- Job: the flat top of a small research robot. Users drill it and bolt experiments to it, and lift the robot by its edges.
- Datum: midway between the axles on the floor; x rearward, y right, z up.
- Supports: M3 threaded pads at z 198, at x −105 and 118, y ±47.
- A stop-button bracket hangs from M3 screws at x 64 and 86, y 113. Between x 57 and 93 it touches the underside out to y 120.5, then runs outward with its top at z 188.5.
- Nothing may stand above the top face; flat area at least 320 × 220 mm.
- Room: x −175 to 225, y ±135.
- Load: 20 N of payload anywhere; 55 N when lifted by hand; a 100 N palm blow down on the button, at x 75, y 152.
- Mass: 0.65 kg at most.
- Indoors and dry paving; 20 a year.

A flat sheet with folded edges does this with no tooling, which suits 20 a year. I take 5052-H32 because it folds at an inside radius equal to its 2 mm thickness without cracking. The blank comes to 0.54 kg; 3 mm sheet would pass the 0.65 kg limit.

The deck runs 367 × 250 mm. Behind the rear pads it overhangs 91 mm, where a 55 N lift gives 55 × 91 / 167 = 30 MPa on average. The palm blow gives 100 × 105 / 245 = 43 MPa on average and more beside the bracket, which is to be tested.

All four edges fold down to 11 mm overall. That turns the cut edge away from the user, gives fingers a grip and stiffens the overhangs, yet stays 0.5 mm above the bracket's arm. The corners stay open, with slanted flange ends, so nothing needs welding. Cut rims and mitres are broken 0.3 mm on both sides for hands. So are the ends of the folds, at the four corners, which could cut a hand if left sharp; the blank is broken there before it is folded. Six countersinks of 6.3 mm put the M3 heads flush.

The model, in build123d:

```python
"""Deck, about the middle of its flat underside, which lies at x 25.5, y 0, z 198 from the brief's datum."""

from build123d import *

LEFT, RIGHT = SIDES = (-1, 1)
DECK_X = (-158, 209)
DECK_WIDTH = 250
DECK_SHEET, DECK_BEND, DECK_EDGE, DECK_MITRE = 2, 2, 11, 6
DECK_BREAK = 0.3  # on both sides of the cut rims, mitres and fold ends, where hands lift the robot
STOP_AT = (75, 141.5, 174.5)
STOP_SCREWS = [(STOP_AT[0] + end * 11, 113) for end in SIDES]
DECK_SCREWS = [*[(x, side * 47) for x in (-105, 118) for side in SIDES], *STOP_SCREWS]
DECK_HOLE, DECK_SINK = 3.7, 6.3  # the head of an ISO 7046 M3 lies flush
X, Y, Z = Vector(1, 0, 0), Vector(0, 1, 0), Vector(0, 0, 1)
CUT = Mode.SUBTRACT
ON_BASE = (Align.CENTER, Align.CENTER, Align.MIN)


def spot(frame, x, y, z):
    return (frame * Pos(x, y, z)).position


def way(frame, direction):
    return spot(frame, *direction) - frame.position


def both_sides(half):
    return [*half, *[(-y, z) for y, z in reversed(half)]]


def outline(corners, radius=0):
    with BuildSketch() as sketch:
        with BuildLine():
            FilletPolyline(*corners, radius=radius, close=True) if radius else Polyline(*corners, close=True)
        make_face()
    return sketch.sketch


def prism(sketch, axis, start, end, mode=Mode.ADD, frame=Location()):
    """Extrudes a sketch of (y, z), (x, z) or (x, y) between two stations of the third axis."""
    plane, direction = {"x": (Plane.YZ, X), "y": (Plane.XZ, Y), "z": (Plane.XY, Z)}[axis]
    extrude(frame * Pos(direction * min(start, end)) * plane.location * sketch, abs(end - start), dir=way(frame, direction), mode=mode)


length, drop = DECK_X[1] - DECK_X[0], DECK_BEND + DECK_SHEET
with BuildPart() as deck:
    Box(length - 2 * drop, DECK_WIDTH - 2 * drop, DECK_SHEET, align=ON_BASE)
    # The breaks of two folds meet across each corner of the sheet, so that no sharp point is left there
    third = DECK_BREAK / 3
    with Locations(*[Plane((x * (length / 2 - drop - third), y * (DECK_WIDTH / 2 - drop - third), DECK_SHEET / 2 + z * (DECK_SHEET / 2 - third)), z_dir=(x, y, z))
                     for x in SIDES for y in SIDES for z in SIDES]):
        Box(1, 1, 1, align=ON_BASE, mode=CUT)
    for turn, reach, span in ((0, length, DECK_WIDTH), (90, DECK_WIDTH, length), (180, length, DECK_WIDTH), (270, DECK_WIDTH, length)):
        frame, half = Rot(0, 0, turn) * Pos(reach / 2 - drop, 0, -DECK_BEND), span / 2 - drop
        with BuildSketch(mode=Mode.PRIVATE) as fold:
            Circle(drop)
            Circle(DECK_BEND, mode=CUT)
            Rectangle(drop, drop, align=Align.MIN, mode=Mode.INTERSECT)
        with BuildPart(mode=Mode.PRIVATE) as bend:
            prism(fold.sketch, "y", -half, half)
            chamfer(bend.edges().filter_by(GeomType.CIRCLE), DECK_BREAK)  # the fold's two ends
        add(frame * bend.part)
        with BuildPart(mode=Mode.PRIVATE) as flange:
            prism(outline(both_sides([(half, 0), (half - DECK_MITRE, drop - DECK_EDGE)])), "x", DECK_BEND, drop)
            chamfer([edge for side in flange.faces().filter_by(Axis.X) for edge in side.edges().sort_by(Axis.Z)[:-1]], DECK_BREAK)
        add(frame * flange.part)
    with Locations(*[(x - sum(DECK_X) / 2, y, DECK_SHEET) for x, y in DECK_SCREWS]):
        CounterSinkHole(DECK_HOLE / 2, DECK_SINK / 2, counter_sink_angle=90)

result = deck.part
```
